Holds the encoder at the rear of a 60 mm square motor. Stations are mm behind its front face.
- In front: a brake housing, 46 mm long with a 48 mm bore, then a 4 mm tapped plate. Four M3 × 55 cap screws at (±13, ±23.5) clamp all three; their tips must stay inside the plate.
- An 8 mm shaft passes through.
- Circuit board: 45 mm across, front face at 11, M2.5 × 6 screws at (±18.5, 0) and (0, -18.5).
- A 5 mm cable leaves upward at station 8, in a grommet with a 7 mm neck. With the cover off it must come out complete with its plugs.
- Plastic cover at 18, with M3 screws at (±24, ±13).
- Keys for mounting screws pass outside at (±25, ±25).
- Up to 80 °C; 20,000 a year.

Posts, pads and a hood in one piece at this volume call for a die casting, in A380. It is drafted inside and out, with a wall of about 2 mm at the rear and 3 mm at the floor.

A turned rim, 47.96 mm across and 2 mm long, enters the brake housing and centres the piece. Inside the rim the floor is 2.9 mm thick, with a tapered hole for the shaft, 9.4 mm at its narrowest.

The screws' pads are 5.9 mm high: 55 - 5.9 - 46 leaves 3.1 mm of thread in the plate and 0.9 mm before the tip would come through. Three posts carry the board at 11 mm.

The hood rises 7.5 mm above the body and gives the cable room to turn upward. Its notch is open to the rear, so the cable lifts out with grommet and plugs, and the cover then closes it. Bosses in the corners are tapped for the cover's screws, and flutes outside let the keys past.

The model, in CadQuery:

```python
"""Encoder housing."""

from math import acos, atan2, cos, degrees, hypot, radians, sin, tan
import cadquery as cq

FRAME, BODY_D, FLUTE_R, FLUTE_EDGE_R = 60, 68, 5.5, 1
MOUNT_PITCH = 50
M3 = 3
M3_CLEAR = 3.4
LEAD_IN = 0.3
SLIP = 0.02
DRAFT, CORE_DRAFT, STOCK, CAST_R, FLOOR_R = 1.5, 2, 0.4, 0.8, 0.6
FRONT_L = 10
STACK_L = 25
BELL_L = 9
PLATE_T = 4
HOUSING_L = 46
ENCODER_L = 18
STACK_AT = FRONT_L
BELL_AT = STACK_AT + STACK_L
PLATE_AT = BELL_AT + BELL_L
BRAKE_AT = PLATE_AT + PLATE_T
ENCODER_AT = BRAKE_AT + HOUSING_L
CUP_D = 48
BUSH_HOLE = 7
PORT_X = 13
PORT_Y = 23.5
HOOD_FOOT = 30
HOOD_TOP = 21
HOOD_H = 7.5
HOOD_R = 2
ENCODER_LEAD_AT = 102
CAP_BOSS_R, BULKHEAD_T, BULKHEAD_HOLE, RIM_L, RIM_WALL = 3.1, 2.5, 10, 2, 3
BOSS_D, BOSS_H, POST_D, POST_H, POST_R, TAP_DEPTH, TAP_RUNOUT = 11, 5.9, 6.2, 11, 18.5, 7.5, 1.5
CAP_WALL = 2
CAP_SCREW_X = 24
CAP_SCREW_Y = 13
CAP_INSET = 0.5
BOARD_SCREW = 2.5
HALF = FRAME / 2


def polar(radius, angle):
    return radius * cos(radians(angle)), radius * sin(radians(angle))


def corners(x, y):
    return [(x, y), (-x, y), (-x, -y), (x, -y)]


def lean(length, angle):
    return length * tan(radians(angle))


PORT_SPOTS = corners(PORT_X, PORT_Y)
CAP_SPOTS = corners(CAP_SCREW_X, CAP_SCREW_Y)
POST_SPOTS = [(POST_R, 0), (0, -POST_R), (-POST_R, 0)]


def fluted_round(inset, edge, z):
    """The round that turns off the body's corners, fluted for the mounting screws, the flutes' edges rounded."""
    radius, flute = BODY_D / 2 - inset, FLUTE_R + inset
    reach = hypot(MOUNT_PITCH / 2, MOUNT_PITCH / 2)
    centre_r = radius - edge
    # Where the edge roundings sit, seen from the body's axis, and where they meet the flute
    turn = degrees(acos((centre_r**2 + reach**2 - (flute + edge) ** 2) / (2 * centre_r * reach)))
    x, y = polar(centre_r, turn)
    meet = degrees(atan2(y, reach - x))
    middle = (meet - turn) / 2

    def on_edge(centre_angle, angle):
        (cx, cy), (dx, dy) = polar(centre_r, centre_angle), polar(edge, angle)
        return cx + dx, cy + dy

    outline = cq.Workplane("XY", origin=(0, 0, z)).moveTo(*polar(radius, 45 - turn))
    for a in (45, 135, 225, 315):
        outline = (
            outline.threePointArc(on_edge(a - turn, a + middle), on_edge(a - turn, a + meet))
            .threePointArc(polar(reach - flute, a), on_edge(a + turn, a - meet))
            .threePointArc(on_edge(a + turn, a - middle), polar(radius, a + turn))
            .threePointArc(polar(radius, a + 45), polar(radius, a + 90 - turn))
        )
    return outline.close().val()


def hood_outline(inset):
    slope = (HOOD_FOOT - HOOD_TOP) / 2 / HOOD_H
    foot, top = HOOD_FOOT / 2 + 2 * slope - inset / 2, HOOD_TOP / 2 - inset / 2
    low, high = HALF - 2 - inset, HALF + HOOD_H - inset
    return (
        cq.Sketch()
        .polygon([(-foot, low), (foot, low), (top, high), (-top, high), (-foot, low)])
        .vertices(">Y")
        .fillet(HOOD_R)
    )


def drafted(sketch, start, end, angle):
    """The sketch extruded from one z to another, narrowing on the way."""
    return cq.Workplane("XY", origin=(0, 0, start)).placeSketch(sketch).extrude(end - start, taper=angle)


def drafted_body(start, end, angle, inset=0, edge=FLUTE_EDGE_R):
    """A square with turned-off corners, fluted for the mounting screws, and the hood on its side."""
    slim = lean(abs(end - start), angle)
    square = drafted(cq.Sketch().rect(FRAME - 2 * inset, FRAME - 2 * inset), start, end, angle)
    fluted = cq.Solid.makeLoft(
        [fluted_round(inset, edge, start), fluted_round(inset + slim, edge - slim, end)], True
    )
    return square.intersect(cq.Workplane(obj=fluted)).union(drafted(hood_outline(inset), start, end, angle))


def revolved(points, rounded=(), radius=CAST_R):
    """A section of (radius, z) points revolved; the corners listed by number are rounded."""
    section = cq.Sketch().polygon([*points, points[0]])
    for k in rounded:
        section = section.vertices(cq.selectors.NearestToPointSelector((*points[k], 0))).fillet(radius).reset()
    return cq.Workplane("XZ").placeSketch(section).revolve(360, (0, 0, 0), (0, 1, 0))


def core_pin(d, start, end, angle=CORE_DRAFT):
    return revolved([(0, start), (d / 2, start), (d / 2 - lean(abs(end - start), angle), end), (0, end)])


def cable_notch():
    """In the hood's roof, open to the rear: with the cap off, the cable lifts out with its grommet and both plugs."""
    centre = ENCODER_LEAD_AT - ENCODER_AT
    foot, below = polar(BUSH_HOLE / 2, CORE_DRAFT)
    mouth = foot + lean(ENCODER_L - centre + below, CORE_DRAFT)
    return (
        cq.Workplane("XZ", origin=(0, HALF, 0))
        .moveTo(foot, centre - below)
        .lineTo(mouth, ENCODER_L)
        .lineTo(-mouth, ENCODER_L)
        .lineTo(-foot, centre - below)
        .threePointArc((0, centre - BUSH_HOLE / 2), (foot, centre - below))
        .close()
        .extrude(-HOOD_H)
    )


def encoder_housing_casting():
    casting = drafted_body(-STOCK, ENCODER_L, DRAFT)
    # The room, less a boss in each corner for the cap's screws
    room = drafted_body(ENCODER_L, BULKHEAD_T, CORE_DRAFT, CAP_INSET + CAP_WALL, 2 * CAST_R)
    spread = lean(ENCODER_L - BULKHEAD_T, CORE_DRAFT)
    bosses = (
        cq.Sketch()
        .push(corners(CAP_SCREW_X + HALF - CAP_BOSS_R, CAP_SCREW_Y + HALF - CAP_BOSS_R))
        .rect(FRAME + 2 * spread, FRAME + 2 * spread)
        .reset()
        .vertices()
        .fillet(CAP_BOSS_R + spread)
    )
    casting = casting.cut(room.cut(drafted(bosses, BULKHEAD_T, ENCODER_L, CORE_DRAFT)))
    # Pads for the housing screws, posts for the board
    for spots, d, h, angle in ((PORT_SPOTS, BOSS_D, BOSS_H, CORE_DRAFT), (POST_SPOTS, POST_D, POST_H, DRAFT)):
        for x, y in spots:
            cone = cq.Solid.makeCone(d / 2, d / 2 - lean(h, angle), h - BULKHEAD_T, cq.Vector(x, y, BULKHEAD_T))
            casting = casting.union(cq.Workplane(obj=cone))
    casting = casting.edges().filter(lambda e: abs(e.Center().z - BULKHEAD_T) < 0.01).fillet(FLOOR_R)
    # Rim that enters the brake housing
    outer, inner, tip, taper = CUP_D / 2 + STOCK, CUP_D / 2 - RIM_WALL, -RIM_L - STOCK, lean(RIM_L, 3 * CORE_DRAFT)
    rim = revolved([(inner - RIM_L, 0), (inner - RIM_L, -STOCK), (inner - taper, -STOCK), (inner, tip), (outer, tip),
                    (outer + taper, -STOCK), (outer + RIM_L, -STOCK), (outer + RIM_L, 0)], (2, 5), FLOOR_R)
    return (
        casting.union(rim)
        .cut(core_pin(BULKHEAD_HOLE, BULKHEAD_T, -STOCK, 3 * CORE_DRAFT))
        .cut(cable_notch())
    )


r = (CUP_D - 2 * SLIP) / 2
housing = encoder_housing_casting().cut(
    revolved([(FRAME, 0), (r, 0), (r, LEAD_IN - RIM_L), (r - LEAD_IN, -RIM_L), (0, -RIM_L), (0, -2 * RIM_L),
              (FRAME, -2 * RIM_L)])
)
housing = (
    housing.copyWorkplane(cq.Workplane("XY", origin=(0, 0, BOSS_H)))
    .pushPoints(PORT_SPOTS)
    .hole(M3_CLEAR, BOSS_H)
)
housing = (
    housing.copyWorkplane(cq.Workplane("XY", origin=(0, 0, ENCODER_L)))
    .pushPoints(CAP_SPOTS)
    .hole(M3, TAP_DEPTH + TAP_RUNOUT)
)
housing = (
    housing.copyWorkplane(cq.Workplane("XY", origin=(0, 0, POST_H)))
    .pushPoints(POST_SPOTS)
    .hole(BOARD_SCREW, TAP_DEPTH)
)

result = housing
```
